A centre contact is needed for an SMA antenna plug, 5,000 a year. Taking the front face of its PTFE insulator as datum, the insulator's hole is 0.95 mm for 1.6 mm and then 1.4 mm up to its back at 3.4 mm; a 1.4 mm brass bore follows, through which the contact must be inserted with its lead already attached. In front, the standard asks for a 0.92 mm pin, and the jack's spring socket is open from 0.2 to 2.8 mm ahead of the datum. Unscrewing pulls the contact forward with up to 4 N, and screwing on pushes it back. The lead is 26 AWG, 19 strands, about 0.5 mm over the bare wire.

The pin has to slide in a spring socket, take solder and resist both push and pull, all within 1.4 mm. It is turned from C360 brass and gilded, so the contact doesn't tarnish in damp air.

The front reaches 2.2 mm out, short of the socket's floor, and its last 0.4 mm tapers to 0.3 mm to find the hole. Behind the datum, a cone rises to a 1.04 mm barb. It passes the 0.95 mm hole point first, and its square back then bites against being pushed out. A 0.85 mm waist behind it gives the PTFE room to close in.

The 0.96 mm shank is only 0.01 mm tight, so it centres more than it holds. A 1.3 mm collar stops against the step at 1.6 mm and takes the socket's pull: 4 N on 0.62 mm² is 6.5 MPa. The collar also houses the solder cup, 0.6 mm wide and 1.2 mm deep.

The part in CadQuery (millimetres):

```python
"""Plug pin."""

import cadquery as cq

SMA_PIN_D = 0.92
PIN_L, PIN_POINT, PIN_TIP_D, BARB_D, BARB_L, WAIST_D, WAIST_L = 2.2, 0.4, 0.3, 1.04, 0.5, 0.85, 0.5
SHANK_D = 0.96
COLLAR_D = 1.3
COLLAR_Z = 1.6
CONTACT_L = 2.9
CUP_D = 0.6
CUP_L = 1.2


def pin_profile():
    """Radius and height from the insulator's face: point, pin, barb and collar, before waist and shank."""
    return [(PIN_TIP_D / 2, -PIN_L), (SMA_PIN_D / 2, PIN_POINT - PIN_L), (SMA_PIN_D / 2, 0),
            (BARB_D / 2, BARB_L), (BARB_D / 2, COLLAR_Z), (COLLAR_D / 2, COLLAR_Z), (COLLAR_D / 2, CONTACT_L)]


pin = (
    cq.Workplane("XZ")
    .polyline([(0, -PIN_L), *pin_profile(), (0, CONTACT_L)])
    .close()
    .revolve(360, (0, 0), (0, 1))
)
for d, length in (WAIST_D, WAIST_L), (SHANK_D, COLLAR_Z - BARB_L):
    pin = pin.cut(cq.Workplane("XY", origin=(0, 0, BARB_L)).circle(BARB_D).circle(d / 2).extrude(length))

result = pin.faces(">Z").workplane(origin=(0, 0, CONTACT_L)).hole(CUP_D, CUP_L)
```
